Each boot of a gliding toy robot is driven at the heel and needs something under the toe that rolls freely, forward and back.

- It turns on a fixed steel pin of 2 mm, whose axis is 4.5 mm above the floor.
- Round bosses of 4.6 mm carry the pin on both sides, with 9.6 mm between their faces.
- The opening in the sole is 9.6 mm long at its narrowest, centred on the pin.
- In play it carries about 0.3 N. When a child presses on the robot's head with 110 N, 8.4 N reaches each toe.
- It runs on tables and hard floors, picks up dust, and is never oiled by the user.
- It must not mark furniture.
- 400,000 are needed a year.

A plain bearing is enough here: 8.4 N on a 2 mm pin over 9 mm is 0.47 MPa. Acetal runs dry on steel, so the roller is moulded in it and needs neither bush nor grease.

The axis height sets the diameter at 9 mm, which leaves 0.3 mm to the sole in front and behind. The bore is 2.2 mm, loose enough to stay free with some dust in it. The roller is 9 mm long over its hubs, so it has 0.6 mm of end play between the bosses. The hubs, 4.8 mm across, stand 0.4 mm out from the sides. Only they can rub on the bosses, at a small radius where friction brakes least.

The tread is a slight barrel that falls by 0.1 mm toward each end. That lets it leave a mould parted at its middle. Edges rounded with 0.8 mm ride over joints in the floor and don't scratch.

The part in FreeCAD (millimetres):

```python
"""Roller, drawn upright: the pin's axis is Z, and the origin is at the roller's middle, 4.5 above the floor once the pin lies level in the boot."""

import FreeCAD as App
import Part
from FreeCAD import Vector

ROLLER_R = 4.5
ROLLER_W = 9
RUN_BORE = 2.2

half, bore = ROLLER_W / 2, RUN_BORE / 2
points = [
    (bore, -half),
    (2.4, -half),
    (2.6, -half + 0.4),
    (ROLLER_R - 0.1, -half + 0.4),
    (ROLLER_R, 0),
    (ROLLER_R - 0.1, half - 0.4),
    (2.6, half - 0.4),
    (2.4, half),
    (bore, half),
]
outline = Part.makePolygon([Vector(x, 0, z) for x, z in points + points[:1]])
roller = Part.Face(outline).revolve(Vector(0, 0, 0), Vector(0, 0, 1), 360)

rims = [
    e for e in roller.Edges
    if isinstance(e.Curve, Part.Circle) and abs(e.Curve.Radius - (ROLLER_R - 0.1)) < 1e-4
]
roller = roller.makeFillet(0.8, rims)

result = roller
Part.show(result)
```
